This is the lower eye of a welded frame that folds about an upright axis. Yearly need is 200.

On the axis sits a ground sleeve of Ø49.95 mm, which slides in from below by hand; its Ø60 mm flange then carries the frame's weight, 2.1 kN. A chord of 50.8 mm square hollow section is welded to the side of the eye, its middle 31 mm above the flange. The chord pushes toward the axis with up to 20 kN when the lift stalls. Above the eye, the foot of a fixed bearing sleeve begins 92 mm over the flange and must never be touched.

A second eye, higher on the same frame, has to be exactly in line with this one after welding.

Square bar gives the chord a flat face to weld to, so nothing needs coping. The bar is S355, 63.5 mm square: 6.35 mm wider than the chord on each side, which is room for the fillet. Sawn and faced to 62 mm, it has its middle at the chord's height, with 5.6 mm above and below for the same weld. Its top stays 30 mm under the bearing sleeve.

The bore is 50 mm and leaves a wall of 6.75 mm at the thinnest. The chord pushes the block straight against the sleeve, so the pressure counts: 20,000 / (50 × 62) = 6.5 MPa.

Welding would spoil a finished bore. Both eyes are therefore welded on one mandrel, and then honed in line. Chamfers of 1 mm at both ends guide the sleeve in.

CAD program (CadQuery, mm):

```python
"""Low block."""

import cadquery as cq

BLOCK = 63.5
BLOCK_BORE = 50
LOW_BLOCK_H = 62

result = (
    cq.Workplane("XY")
    .box(BLOCK, BLOCK, LOW_BLOCK_H, centered=(True, True, False))
    .faces(">Z")
    .workplane()
    .hole(BLOCK_BORE)
    .edges("%CIRCLE")
    .chamfer(1)
)
```
